This is the lower body half of a flying wing, 0.88 kg with its action camera, that lands on its belly on gravel. Datum: x aft from the nose, y right, z up from the ground, in mm.

- Upper half: glued on at z 43; its outer edges hang to z 35 from x 285 to 386 and behind x 574.
- Nose cover: ahead of x 110, on a seam falling to z 32 at the nose; magnets 6 x 3 at (94, ±38.5), pegs 7 across and 5 long at (66, ±33).
- Wings: roots at y ±106, x 380 to 612; 6 mm tube across at x 432, z 43, in 8 mm spar ends from y ±102; 3 mm lock plates at x 525, y ±27 to 66, tops at z 43; lead sockets at x 450.
- Battery base: 62 wide, x 205 to 426, underside z 24.
- Electronics tray: 88 wide, x 431 to 628, underside z 26; nuts and a cable run below both.
- Action camera: 33 x 62 x 45, from x 112.
- Pilot's camera: 14 wide, lens 12, at z 32.
- Motor mount: 22 wide, x 601 to 703; behind it the motor, 29 across, axis at z 43.
- Antenna socket: 6.4 square, under z 43 at (467, -75).
- Transmitter heat sink at (558, -15), needing outside air.
- Skid guards: 0.4 mm PVC, glued over the keels of the three ridges, undersides at z 0.
- 10,000 a year.

Landing knocks and low mass call for expanded polypropylene, moulded in a steam chest at 40 g/L. Every room inside opens upward to the seam, so one core forms them all. Their walls draft mostly 2°, and 3° where they run out through the edge.

The main floor is at z 26, about 12 mm above the belly. A shallow recess sets the battery base at z 24, and a well down to z 21 clears the nuts and carries the camera cable forward. The bay narrows just ahead of x 112, and those two shoulders stop the action camera from sliding forward.

Three ridges reach the ground with their 0.4 mm guards on: one in front on the centreline and two behind at y ±45.5, so the body stands level. A 44 x 56 mm outlet under the transmitter opens into a trough that leads outside air past the heat sink.

Eight tapered pegs, 14 x 8 mm and 5 mm high, locate the upper half while the glue sets. Half-round channels in the seam take the tube.

CAD program (CadQuery, mm):

```python
"""Lower fuselage."""

import math
import cadquery as cq

LENGTH = 710
SEAM = 43  # height of the glued seam between the fuselage halves, and of the motor's axis
DRAFT, LEAST_DRAFT = 2, 1
SHUT_DRAFT = 3  # of walls that run out of a piece, where the mould's halves shut on each other
GLUE = 0.05
PLY = 3
CHINE = [(0, 10.5, 32), (13, 20, 33.3), (25, 26.5, 34.5), (42, 34.5, 36.2), (60, 40.5, 38), (83, 46, 40.3), (106, 49.5, 42.4), (130, 51.5, SEAM),
         (209, 55.5, SEAM), (254, 61, SEAM), (300, 69.5, SEAM), (346, 80.5, SEAM), (360, 84.5, SEAM), (369, 89, SEAM), (375.5, 94, SEAM),
         (378.5, 99, SEAM), (380, 106, SEAM), (383, 118, SEAM), (389, 127, SEAM), (400, 130, SEAM), (LENGTH, 130, SEAM)]
BACK = [(0, 40.5, 4, 40.3, 7, 39, 9, 37.4, 36, 34.5),
        (13, 50.5, 7.5, 50, 13, 47.5, 17, 43.5, 41, 38),
        (42, 67.5, 14, 66.5, 23, 60, 29, 54, 49, 43.5),
        (83, 85, 21, 84, 31, 75, 38.5, 65, 58, 50),
        (134, 98, 26, 97, 36, 86, 43.5, 73, 64, 54),
        (190, 108, 28, 107.5, 38.5, 92, 47.5, 76, 65, 54),
        (260, 112, 29, 111.5, 40, 93, 49.5, 75, 59, 49),
        (330, 108, 29, 107, 41, 91, 52, 70, 53, 47),
        (372, 102.5, 29, 101, 43, 85, 57, 66, 50, 46.5),
        (380, 101.5, 29, 100, 44, 83.5, 60, 65, 49.5, 46),
        (390, 100, 29, 98, 45, 82, 65, 64, 50.5, 49),
        (417, 95.5, 28, 93, 48, 78.5, 73, 64, 54.5, 54),
        (460, 89.5, 27, 87.5, 50, 76, 75, 65, 56.5, 56.5),
        (540, 79, 25, 77.5, 48, 69, 73, 58, 52, 52),
        (612, 70.5, 20, 69.5, 40, 61, 63, 51, 44.5, 44.5),
        (660, 66.5, 14, 66, 28, 56, 46, 47.5, 44.5, 44.5),
        (690, 63.5, 12, 63, 23, 52, 32, 45, 44.5, 44.5),
        (LENGTH, 61.5, 11, 61, 18, 51, 20, 44.5, 44.5, 44.5)]
BELLY = [(0, 23.5, 4, 23.7, 7, 25, 9, 26.6, 28, 29.5),
         (13, 19.5, 7.5, 19.8, 13, 22, 17, 25, 27, 29.5),
         (42, 16.5, 13, 16.8, 23, 20, 29, 24, 27.5, 31.5),
         (83, 15.5, 16, 15.8, 30, 19.5, 38.5, 25, 29.5, 35),
         (134, 15, 17, 15.3, 32, 19, 43.5, 26, 31, 37),
         (260, 14, 18, 14.3, 34, 18.5, 49, 27, 34, 39),
         (330, 13, 18, 13, 36, 18, 53, 27, 36.5, 40),
         (372, 12, 18, 12, 38, 17, 58, 27, 38.5, 40.5),
         (380, 12, 18, 12, 38, 17, 60, 28, 39, 41),
         (390, 11.5, 18, 11.5, 39, 17, 65, 30, 38.5, 39.5),
         (417, 11, 19, 11, 42, 17, 73, 32, 36.5, 36.5),
         (460, 11, 19, 11, 43, 17, 75, 32, 35, 35),
         (540, 13, 19, 13, 42, 19.5, 73, 35, 37.5, 37.5),
         (612, 18, 16, 18, 36, 26, 63, 39, 41.5, 41.5),
         (660, 21.5, 14, 22, 28, 32, 46, 40, 41.5, 41.5),
         (690, 23.5, 12, 24, 23, 34, 32, 41, 41.5, 41.5),
         (LENGTH, 24.5, 11, 25, 18, 35, 20, 41.5, 41.5, 41.5)]
ROOT_Y = 106  # the wing's root joint
ROOT_LE, ROOT_TE = 380, 612
DECK = [(ROOT_TE, ROOT_Y), (683, 83), (701, 58), (691, 38, 2), (LENGTH - 0.5, 17)]  # the tail deck's sawtooth edge
RIMS = [[(285, 63.5), (364, 78), (379, 87), (386, 104), (386, 110), (285, 110)],
        [(574, 110), (574, 103), (590, 87), (612, 76.5), (650, 61), (680, 43), (692, 33.5), (714, 33.5), (714, 110)]]
NOSE_END = 110  # rear seam of the nose cover
LENS_Z, LENS_HOLE = 32, 13
ANTENNA_AT = (467, -75)
SKID_FLANK = 28
FRONT_KEEL = [(115, 18), (150, 5), (185, 0.3), (210, 0), (235, 0.3), (275, 5), (315, 17)]
FRONT_SKID_HALF = 35
SIDE_KEEL = [(360, 22), (390, 7), (425, 0.5), (455, 0), (490, 0.5), (530, 8), (565, 24)]
SIDE_SKID_HALF, SIDE_SKID_Y, SIDE_SKID_LEAN = 23, 45.5, 20
GUARD = 0.4  # wall of the formed guards
FLOOR_Z = 26
PAYLOAD_X = 112
PAYLOAD_PLAY = 0.7
BAY_HALF = 33
LOWER_BAY = [(32, 10, 3), (75, 25, 30), (PAYLOAD_X - PAYLOAD_PLAY, 25, 2), (PAYLOAD_X - PAYLOAD_PLAY, BAY_HALF, 1), (365, BAY_HALF, 20), (390, 46, 20), (552, 46, 30), (608, 22, 10), (630, 16, 4)]
KEEL_WELL, KEEL_WELL_HALF, KEEL_WELL_Z = (150, 500), 22, 21  # under the plywood, for blind nuts, cable tie and the camera's lead
FLOOR_GROOVE_X, FLOOR_GROOVE_W = 45, 4  # takes that lead on to the nose
OUTLET_X, OUTLET_W = (536, 580), 56  # the air leaves under transmitter and speed controller
TROUGH = [(513, 10.5), (OUTLET_X[0], 22), (OUTLET_X[1], 22), (604, 16)]  # leads the outside air past the transmitter's fins
PEGS, PEG, PEG_H = [(124, 41), (330, 57), (402, 76), (575, 74)], (14, 8), 5
NOSE_PEG, NOSE_PEG_D = (66, 33), 7
MAGNET_AT, MAGNET_D, MAGNET_H = (94, 38.5), 6, 3
TUBE_X = 432
JOINER_D = 6
SPAR_D = 8
SPAR_Y = (102, 280)
LOCK_X = 525
LOCK_PLATE = [(27, 14, 3), (48, 14, 2), (48, 23, 2), (66, 23, 2)]  # y, half width, corner radius: its head is keyed between the fuselage halves
LEAD_X = 450
ROOT_SOCKET = (10.4, 4, 17)
MOTOR_X, MOTOR_CLEAR = 703, 30.6
MOUNT = [(5, -14), (10.7, -8.3), (11, 10.3)]  # half section about the motor's axis
MOUNT_PLAY = 0.15
MOUNT_SCREWS = (606, 618)
PHASE_D, PHASE_UP, PHASE_PITCH = 2, 11.4, 2.2  # the phase wires pass over the mount's end wall
BATTERY_X = 290
BASE_X, BASE_W, BASE_Z = (-85, 136), 62, 24
NUT_FLANGE = 10
CAMERA_X = 17.5
CAMERA_W = 14
CAMERA_L = 10
CAMERA_PLATE, CAMERA_PLATE_T = (15, 6, 9), 1.5
SMA_BODY = 6.4


def tan(angle):
    return math.tan(math.radians(angle))


def faired(rows, x):
    """The row at x, on fair curves that pass through the given rows and never overshoot them."""
    k = min(max(sum(row[0] <= x for row in rows) - 1, 0), len(rows) - 2)
    step = rows[k + 1][0] - rows[k][0]
    t = (x - rows[k][0]) / step

    def slope(i, column):
        near = [(b[column] - a[column], b[0] - a[0]) for a, b in zip(rows[max(i - 1, 0):], rows[max(i - 1, 0) + 1:i + 2])]
        (rise_a, run_a), (rise_b, run_b) = near[0], near[-1]
        if rise_a * rise_b <= 0:
            return 0
        return 3 * (run_a + run_b) / ((run_a + 2 * run_b) * run_a / rise_a + (2 * run_a + run_b) * run_b / rise_b)

    return (x, *((1 + 2 * t) * (1 - t) ** 2 * rows[k][c] + t * (1 - t) ** 2 * step * slope(k, c)
                 + t * t * (3 - 2 * t) * rows[k + 1][c] + t * t * (t - 1) * step * slope(k + 1, c) for c in range(1, len(rows[0]))))


def between(a, b, x):
    """The row at x on the straight line through rows a and b."""
    return tuple(u + (v - u) * (x - a[0]) / (b[0] - a[0]) for u, v in zip(a, b))


def guided(points):
    """A cubic spline drawn by its guide points."""
    p = [cq.Vector(*point) for point in points]
    knots = [p[0],
             (p[1] * 3 + p[2] * 7 + p[3] * 2) / 12,
             *((a + b * 4 + c) / 6 for a, b, c in zip(p[2:-4], p[3:-3], p[4:-2])),
             (p[-4] * 2 + p[-3] * 7 + p[-2] * 3) / 12,
             p[-1]]
    ends = [(p[1] - p[0]) * 3, (p[-1] - p[-2]) * 3]
    return cq.Edge.makeSpline(knots, tangents=ends, parameters=[float(k) for k in range(len(knots))], scale=False)


def both_sides(half):
    """A whole outline from its right half, front to rear."""
    return [*((x, -y, *r) for x, y, *r in half if y), *reversed([p for p in half if p[1]])]


def whole_section(half):
    """A whole front outline (y, z) from its right half."""
    return [*half, *((-y, *rest) for y, *rest in reversed(half))]


def rectangle(x0, x1, y0, y1, radius=0):
    return [(x0, y0, radius), (x1, y0, radius), (x1, y1, radius), (x0, y1, radius)]


def polygon_face(points):
    return cq.Face.makeFromWires(cq.Wire.makePolygon([cq.Vector(*p) for p in points], close=True))


def outline(points, z):
    """A wire at height z through corners (x, y) or (x, y, radius)."""
    wire = cq.Wire.makePolygon([cq.Vector(p[0], p[1], z) for p in points], close=True)
    for x, y, *radius in points:
        if radius and radius[0]:
            corner = min(wire.Vertices(), key=lambda v: math.dist(v.toTuple(), (x, y, z)))
            wire = wire.fillet2D(radius[0], [corner])
    return wire


def drafted(points, z0, z1, draft=DRAFT, grow=0):
    """An outline at z0, grown by grow, and drawn to z1; it narrows on its way by draft."""
    wire = outline(points, z0)
    if grow:
        wire = wire.offset2D(grow, "intersection")[0]
    return cq.Solid.extrudeLinear(cq.Face.makeFromWires(wire), cq.Vector(0, 0, z1 - z0), draft)


def peg(at, d, z0, z1, draft=DRAFT):
    """A round pin of diameter d at z0 that narrows toward z1."""
    high = abs(z1 - z0)
    return cq.Solid.makeCone(d / 2, d / 2 - high * tan(draft), high, cq.Vector(*at, z0), cq.Vector(0, 0, z1 - z0))


def rod(d, start, end):
    way = cq.Vector(*end) - cq.Vector(*start)
    return cq.Solid.makeCylinder(d / 2, way.Length, cq.Vector(*start), way)


def profile_along_y(points, y0, y1):
    """A side outline (x, z), drawn from y0 to y1."""
    return cq.Solid.extrudeLinear(polygon_face([(x, y0, z) for x, z in points]), cq.Vector(0, y1 - y0, 0))


def profile_along_x(points, x0, x1):
    """A front outline (y, z), drawn from x0 to x1."""
    return cq.Solid.extrudeLinear(polygon_face([(x0, y, z) for y, z in points]), cq.Vector(x1 - x0, 0, 0))


def pair(shape):
    return [shape, shape.mirror("XZ")]


def fuselage_section(x):
    _, wide, mid = faired(CHINE, x)
    back, belly = faired(BACK, x), faired(BELLY, x)
    edge = min(back[-1] - mid, mid - belly[-1]) / 2

    def guides(row, way):
        _, centre, y1, z1, y2, z2, y3, z3, inner, outer = row
        return [(y1 / 2, centre), (y1, z1), (y2, z2), (y3, z3), (y3 + 0.5 * (wide - y3), inner), (y3 + 0.85 * (wide - y3), outer), (wide - 0.2, mid + way * edge)]

    side = [(0, belly[1]), *guides(belly, -1), (wide + 0.1, mid), *reversed(guides(back, 1))]
    return cq.Wire.assembleEdges([guided([(x, y, z) for y, z in [*side, (0, back[1]), *((-y, z) for y, z in reversed(side))]])])


def skin():
    """The fuselage's outer body, lofted through sections that lie closest where the chine turns."""
    fine = [k / 10 for k in range(10 * LENGTH + 1)]
    marks = [(x, 1.5 * faired(CHINE, x)[1], 60 * math.atan((x - ROOT_LE) / 15)) for x in fine]
    run = [0]
    for a, b in zip(marks, marks[1:]):
        run.append(run[-1] + math.dist(a, b))
    count = 64
    sections = []
    for k in range(count + 1):
        reach = run[-1] * k / count - 1e-6
        sections.append(fuselage_section(fine[min(sum(r <= reach for r in run), len(fine) - 1)]))
    return cq.Solid.makeLoft(sections)


def plan(z):
    """What the root faces and the deck's edge leave of the body, drafted from the seam toward z."""
    return drafted(both_sides([(-20, ROOT_Y), *DECK]), SEAM, z, LEAST_DRAFT)


def under_seam():
    """All that lies under the seam, which dips to the lens along the nose cover."""
    nose = between((0, LENS_Z), (NOSE_END, SEAM), -60)
    return profile_along_y([nose, (NOSE_END, SEAM), (LENGTH + 60, SEAM), (LENGTH + 60, -60), (-60, -60)], -200, 200)


def skid(keel, half):
    """A ridge with a round keel, whose deepest point is at z = 0 once its guard is on."""
    side = [(0.14 * half, GUARD + 0.8), (0.42 * half, 0.32 * SKID_FLANK), (0.7 * half, 0.66 * SKID_FLANK), (half, SKID_FLANK)]
    ridge = [*((-y, z) for y, z in reversed(side)), (0, GUARD - 0.4), *side]
    sections = []
    for k in range(13):
        x, rise = faired(keel, keel[0][0] + (keel[-1][0] - keel[0][0]) * k / 12)
        points = [(x, y, z + rise) for y, z in ridge]
        sections.append(cq.Wire.assembleEdges([guided(points), cq.Edge.makeLine(cq.Vector(*points[-1]), cq.Vector(*points[0]))]))
    return cq.Solid.makeLoft(sections)


def side_skid_place(side):
    return cq.Location(cq.Vector(0, side * SIDE_SKID_Y, 0.4), cq.Vector(1, 0, 0), side * SIDE_SKID_LEAN)


def seam_z(x):
    return min(between((0, LENS_Z), (NOSE_END, SEAM), x)[1], SEAM)


def mirrored_points(points):
    return [(x, side * y) for x, y in points for side in (1, -1)]


def across(x0, x1, half, radius=0):
    return rectangle(x0, x1, -half, half, radius)


def round_about(at, size, radius):
    return rectangle(at[0] - size[0] / 2, at[0] + size[0] / 2, at[1] - size[1] / 2, at[1] + size[1] / 2, radius)


def plate_slot(x1, thick, sizes, z, way):
    """The tapered slot that takes one half of a six-sided plate."""
    wide, narrow, high = sizes
    ease = high * tan(LEAST_DRAFT)
    levels = [(z - way * 3, wide + GLUE + 3 * (wide - narrow) / high, 0.15), (z + way * (high + GLUE), narrow + GLUE, 0.1 - ease)]
    return cq.Solid.makeLoft([outline(across(x1 - thick - play, x1 + play, half), level) for level, half, play in levels], True)


def mount_duct(way):
    """Each half's part of the duct that the motor mount slides in; the upper one has a groove for the phase wires."""
    (sole, floor), (knee, knee_z), (wide, top) = MOUNT
    wide, groove = wide + MOUNT_PLAY, 1.5 * PHASE_PITCH + 1
    if way < 0:
        half = [(sole + MOUNT_PLAY, floor), (knee + MOUNT_PLAY, knee_z), (wide + 0.2, 1)]
    else:
        half = [(wide + 0.2, -1), (wide, top + MOUNT_PLAY), (groove, top + MOUNT_PLAY), (groove - 0.3, PHASE_UP + PHASE_D / 2 + 0.5)]
    return profile_along_x([(y, SEAM + z) for y, z in whole_section(half)], MOUNT_SCREWS[-1], MOTOR_X)


def seam_channels(way):
    """What each fuselage half takes of the joining tube's channel and of the motor's seat."""
    return [rod(JOINER_D + 0.1, (TUBE_X, -ROOT_Y - 1, SEAM), (TUBE_X, ROOT_Y + 1, SEAM)),
            *pair(rod(SPAR_D + 0.4, (TUBE_X, SPAR_Y[0] - 0.5, SEAM), (TUBE_X, ROOT_Y + 2, SEAM))),
            mount_duct(way),
            rod(MOTOR_CLEAR, (MOTOR_X - 0.5, 0, SEAM), (LENGTH + 2, 0, SEAM))]


def camera_seat(way):
    return [rod(LENS_HOLE, (-2, 0, LENS_Z), (CAMERA_X - 0.5, 0, LENS_Z)),
            plate_slot(CAMERA_X, CAMERA_PLATE_T, CAMERA_PLATE, LENS_Z, way),
            drafted(across(CAMERA_X - 0.7, CAMERA_X + CAMERA_L + 8, CAMERA_W / 2 + 1), LENS_Z - way * 6, LENS_Z + way * (CAMERA_W / 2 + 0.5))]


def magnet_pockets(way):
    z = seam_z(MAGNET_AT[0])
    return [peg(at, MAGNET_D + 0.2, z - way, z + way * MAGNET_H, LEAST_DRAFT) for at in mirrored_points([MAGNET_AT])]


def rims(play=0):
    return [rim for points in RIMS for rim in pair(drafted(points, SEAM + 1, SEAM - 8, SHUT_DRAFT, play))]


def lower_body():
    skids = [skid(FRONT_KEEL, FRONT_SKID_HALF), *(skid(SIDE_KEEL, SIDE_SKID_HALF).moved(side_skid_place(side)) for side in (1, -1))]
    pegs = [drafted(round_about(at, PEG, 3), SEAM - 1, SEAM + PEG_H, 5) for at in mirrored_points(PEGS)]  # locate the upper half
    return (
        cq.Workplane(obj=skin())
        .union(cq.Workplane().newObject(skids))
        .intersect(cq.Workplane(obj=plan(-10)))
        .intersect(cq.Workplane(obj=under_seam()))
        .union(cq.Workplane().newObject(pegs))
    )


def lower_outside():
    """The trough round the air outlet."""
    (front, _), *_, (rear, _) = TROUGH
    trough = drafted(across(front, rear, OUTLET_W / 2 + 1), 8, FLOOR_Z)
    return [trough.intersect(profile_along_y([*TROUGH, (rear, 0), (front, 0)], -OUTLET_W, OUTLET_W))]


def lock_plate_outline():
    return [(LOCK_X + x, y, r) for x, y, r in whole_section([(half, y, r) for y, half, r in LOCK_PLATE])]


def lower_inside():
    top = SEAM + 1
    x, y = ANTENNA_AT
    reach = NUT_FLANGE / 2 + 1.5
    return [drafted(both_sides(LOWER_BAY), top, FLOOR_Z),
            drafted(across(*OUTLET_X, OUTLET_W / 2, 3), FLOOR_Z + 1, TROUGH[1][1] - 1),
            drafted(across(*KEEL_WELL, KEEL_WELL_HALF, 10), FLOOR_Z + 1, KEEL_WELL_Z),
            drafted(across(FLOOR_GROOVE_X, KEEL_WELL[0] + 2, FLOOR_GROOVE_W / 2), FLOOR_Z + 1, KEEL_WELL_Z),
            drafted(across(*(BATTERY_X + end for end in BASE_X), BASE_W / 2, 6), FLOOR_Z + 1, BASE_Z, grow=0.3),
            drafted(across(MOUNT_SCREWS[0] - reach, MOUNT_SCREWS[1] + reach, reach, 4), FLOOR_Z + 1, BASE_Z),  # under the mount's blind nuts
            *pair(drafted(lock_plate_outline(), top, SEAM - PLY, grow=0.3)),
            drafted(across(LEAD_X - ROOT_SOCKET[0] / 2, LEAD_X + ROOT_SOCKET[0] / 2, ROOT_Y + 2), top, SEAM - ROOT_SOCKET[1], SHUT_DRAFT, 0.35),
            drafted(rectangle(x - SMA_BODY / 2, x + SMA_BODY / 2, y - SMA_BODY / 2, -40), top, SEAM - SMA_BODY - 0.3, LEAST_DRAFT, grow=0.4),
            *(peg(at, NOSE_PEG_D + 0.3, seam_z(at[0]) + 1, seam_z(at[0]) - PEG_H - 0.5, 5) for at in mirrored_points([NOSE_PEG])),
            *rims(2 * GLUE), *magnet_pockets(-1), *camera_seat(-1), *seam_channels(-1)]


half = lower_body()
for room in (*lower_outside(), *lower_inside()):
    half = half.cut(cq.Workplane(obj=room))

result = half
```
